At two diagonally opposite corners of a robot chassis a horizontal plate holds a swivel castor and backs the covers against knocks. With x and y from the vehicle's centre, it is welded to a web whose outer face is at y = −115 (open slot from x = 350 to the web's end at 389) and to an upright at x = 200 (two 14 mm slots at y = −210 ± 51.5, 4 mm deep); the castor has four M8 screws on a 64 mm square about (326, −221), and its seat must lie 100 mm above the floor, level with three others. The covers' inner faces are at x = 393.5 and y = −288.5 with a 13.5 mm corner radius, and two magnet catches sit on top with M3 screws at (242 ± 24, −279.1) and (384.1, −215 ± 24). The castor pushes up with at most 700 N, up to 25 mm off its centre; 100 plates are needed a year.

A flat plate of S235, laser-cut with its tabs, finds its own place in the slots for welding. It is 8 mm thick. If the web alone held it, 700 N at 131 mm would give 92 N m over a 192 mm edge, or 45 MPa.

Welding distorts the corner, so the castor's seat is milled 1 mm deep afterwards, together with the other three. That leaves 7 mm for the M8 threads. Three 9 mm holes take the screws of the milling fixture.

The outer edges stop at x = 392.5 and y = −287.5, 1 mm behind the covers, with a 12.5 mm corner. A knocked cover then meets steel before it dents far. The M3 holes for the catches go right through, as do the castor's.

The part in build123d (millimetres):

```python
"""Castor plate mirrored. x and y count from the vehicle's centre; z = 0 is the plate's underside, 99 above the floor, and the castor hangs below."""

from build123d import *

BASE_L, BASE_W, BASE_R = 790, 580, 15
SHEET = 1.5  # the covers' thickness
MAGNET_AT, MAGNET_HOLES = (242, 215), [(-24, 9.4), (24, 9.4)]  # x at the sides, y at the ends
TAB_L = 14
TAB_H = 4
WEB_Y = 115
PILLAR, PILLAR_X = 30, 185
WING_X = PILLAR_X + PILLAR / 2
WING_W = 130
WING_TABS = (-51.5, 51.5)
WING_Y = WEB_Y + PILLAR + WING_W / 2
CASTOR_X = 326
CASTOR_Y = 221
CASTOR_HOLES = 64
CASTOR_PLATE_T, CASTOR_PLATE_INSET = 8, SHEET + 1  # the plates back the covers' corners against a knock
CASTOR_SEAT, CASTOR_TAB_X = 1, 350  # the four seats are milled level after welding
FIXTURE_HOLES = [(225, 140), (250, 245), (320, 145)]  # the welded chassis is screwed to the mill's fixture by these
SERVICE_X = 361
SERVICE_Y = 200
SERVICE_FEET = [(-16, -70), (-16, 70)]
CLEAR = {2.5: 2.9, 3: 3.4, 4: 4.5, 5: 5.5, 6: 6.6, 8: 9, 10: 11}  # ISO 273, medium
UP = (0, 0, 1)
RIGHT = (1, 0, 0)
BACK = (0, 1, 0)
SIDES = (-1, 1)
CUT = Mode.SUBTRACT
STANDING = (Align.CENTER, Align.CENTER, Align.MIN)


def seat(point, way=UP, across=None):
    """A place whose z points along way."""
    across = across or next(axis for axis, part in zip((RIGHT, BACK, UP), way) if abs(part) < 1e-6)
    return Plane(origin=point, x_dir=across, z_dir=way).location


def grid(a, b):
    return [(i * a / 2, j * b / 2) for i in SIDES for j in SIDES]


def bosses(d, length, points, way=UP, mode=Mode.ADD):
    with Locations(*[seat(p, way) for p in points]):
        Cylinder(d / 2, length, align=STANDING, mode=mode)


def holes(d, depth, points, way=UP):
    bosses(d, depth, points, way, CUT)


def patch(x0, x1, y0, y1, r=0, mode=Mode.ADD):
    with Locations(((x0 + x1) / 2, (y0 + y1) / 2)):
        if r:
            RectangleRounded(abs(x1 - x0), abs(y1 - y0), r, mode=mode)
        else:
            Rectangle(abs(x1 - x0), abs(y1 - y0), mode=mode)


def pocket(box, r=0):
    """Cuts the box (x0, x1, y0, y1, z0, z1) out, with round corners in plan."""
    with BuildSketch(Plane.XY.offset(box[4])) as plan:
        patch(*box[:4], r)
    extrude(plan.sketch, amount=box[5] - box[4], mode=CUT)


def magnet_seats(side):
    """The catches of the side cover and of the end cover, on a front castor plate."""
    return [Pos(MAGNET_AT[0], side * (BASE_W / 2 - SHEET)) * Rot(0, 0, 90 + 90 * side), Pos(BASE_L / 2 - SHEET, side * MAGNET_AT[1]) * Rot(0, 0, 90)]


CASTOR_PLATE_EDGE = (BASE_L / 2 - CASTOR_PLATE_INSET, BASE_W / 2 - CASTOR_PLATE_INSET)
CASTOR_SEATS = {s: (CASTOR_X - 48, CASTOR_PLATE_EDGE[0] + 8, s * (CASTOR_Y - 48), s * (CASTOR_PLATE_EDGE[1] + 8), 0, CASTOR_SEAT) for s in SIDES}
side = -1

with BuildPart() as plate:
    with BuildSketch() as plan:
        patch(WING_X, CASTOR_PLATE_EDGE[0], side * WEB_Y, side * CASTOR_PLATE_EDGE[1])
        fillet(plan.vertices().sort_by_distance((0, 0))[-1], BASE_R - CASTOR_PLATE_INSET)
        patch(CASTOR_TAB_X, CASTOR_PLATE_EDGE[0], side * WEB_Y, side * (WEB_Y - TAB_H))
        for y in WING_TABS:
            patch(WING_X - TAB_H, WING_X, side * WING_Y + y - TAB_L / 2, side * WING_Y + y + TAB_L / 2)
    extrude(amount=CASTOR_PLATE_T)
    pocket(CASTOR_SEATS[side], 8)
    holes(CLEAR[8], CASTOR_PLATE_T, [(x, side * y, 0) for x, y in FIXTURE_HOLES])
    holes(8, CASTOR_PLATE_T, [(CASTOR_X + x, side * CASTOR_Y + y, 0) for x, y in grid(CASTOR_HOLES, CASTOR_HOLES)])
    holes(3, CASTOR_PLATE_T, [(catch * Pos(x, y)).position for catch in magnet_seats(side) for x, y in MAGNET_HOLES])
    if side > 0:
        holes(5, CASTOR_PLATE_T, [(SERVICE_X + x, SERVICE_Y + y, 0) for x, y in SERVICE_FEET])

result = plate.part
```
